- Lid and payload platform of an outdoor robot; dealers drill it to order.
- Datum: centre of the body's top face, x along it.
- Body: 576 x 392 mm, with a flat rim 25 mm wide all round. Two crossmembers support the deck at x = ±(128 to 152).
- M4 nuts in the body: (±277, ±184), (±86, ±184), (±277, 0) and (±139, ±48).
- Four screw heads of the motor mounts, 8.5 mm across, rise 3 mm above the body's top face at (-246, 48), (-162, 48), (162, -48) and (246, -48).
- Seal: a sponge ring, 6 wide and 3 thick, to be squeezed by a third on the rim, inboard of the rim's screws.
- An M8 vent plug with 7 mm of thread goes in at (177, 0).
- Tyres stand above the deck on both sides, 412 mm apart.
- Load: 245 N anywhere.
- IP64. Two people lift the robot, so mass counts.
- 100 a year.

Payload builders need thick metal to screw into, while the people lifting the robot want a light lid. Milling from 10 mm 6061-T6 plate gives both. Eight pockets, 6.5 mm deep, leave a 3.5 mm skin between ribs and cut the mass from 6.3 to about 3.8 kg. They also take in the motor mounts' screw heads, with 3.5 mm to spare above them.

The ribs lie where they are used: 28 mm wide over the crossmembers, and 16 mm wide down the middle, where the vent's thread finds the full 10 mm. With 245 N at the centre, the middle rib alone sees 245 × 280/4 = 17 N m, or 64 MPa.

The outline is 584 x 400, so it stands 4 mm over the body and leaves 6 mm to each tyre. A groove 8 wide and 2 deep holds the sponge and sets its squeeze. It runs inside the ten rim screws, so only two screws, both at x = 139, pierce the sealed area and need sealing washers. The screw holes are 5 mm.

The part in CadQuery (millimetres):

```python
"""Deck."""

import cadquery as cq

deck_l, deck_w, deck_t, deck_r = 584, 400, 10, 2
screw_x, screw_y, screw_mid_x, deck_hole_d = 277, 184, 86, 5
side_screws = [(x, s * screw_y) for x in (-screw_x, -screw_mid_x, screw_mid_x, screw_x) for s in (-1, 1)]
end_screws = [(-screw_x, 0), (screw_x, 0)]
cross_screws = [(139, -48), (139, 48)]
vent_at, vent_d = (177, 0), 8
pocket_depth, pocket_r = 6.5, 10
pocket_xs, pocket_ys = [(-256, -154), (-126, -6), (6, 126), (154, 256)], [(-164, -8), (8, 164)]
groove_l, groove_w, groove_r, groove_b, groove_depth = 546, 360, 12, 8, 2


def rounded_plate(length, width, thickness, radius):
    """A plate with rounded corners, standing on z = 0."""
    return (
        cq.Workplane("XY")
        .box(length, width, thickness, centered=(True, True, False))
        .edges("|Z")
        .fillet(radius)
    )


def gasket_line(inset, width, depth):
    """A band that follows the deck's groove."""
    outer, inner = (
        rounded_plate(groove_l - 2 * step, groove_w - 2 * step, depth, groove_r - step)
        for step in (inset, inset + width)
    )
    return outer.cut(inner)


deck = rounded_plate(deck_l, deck_w, deck_t, deck_r)

# pockets leave ribs over the crossmembers and down the middle
for x0, x1 in pocket_xs:
    for y0, y1 in pocket_ys:
        pocket = rounded_plate(x1 - x0, y1 - y0, pocket_depth, pocket_r)
        deck = deck.cut(pocket.translate(((x0 + x1) / 2, (y0 + y1) / 2, 0)))

deck = deck.cut(gasket_line(0, groove_b, groove_depth))

result = (
    deck.faces(">Z")
    .workplane(origin=(0, 0, deck_t))
    .pushPoints(side_screws + end_screws + cross_screws)
    .hole(deck_hole_d)
    .faces(">Z")
    .workplane(origin=(0, 0, deck_t))
    .pushPoints([vent_at])
    .hole(vent_d)  # M8
)
```
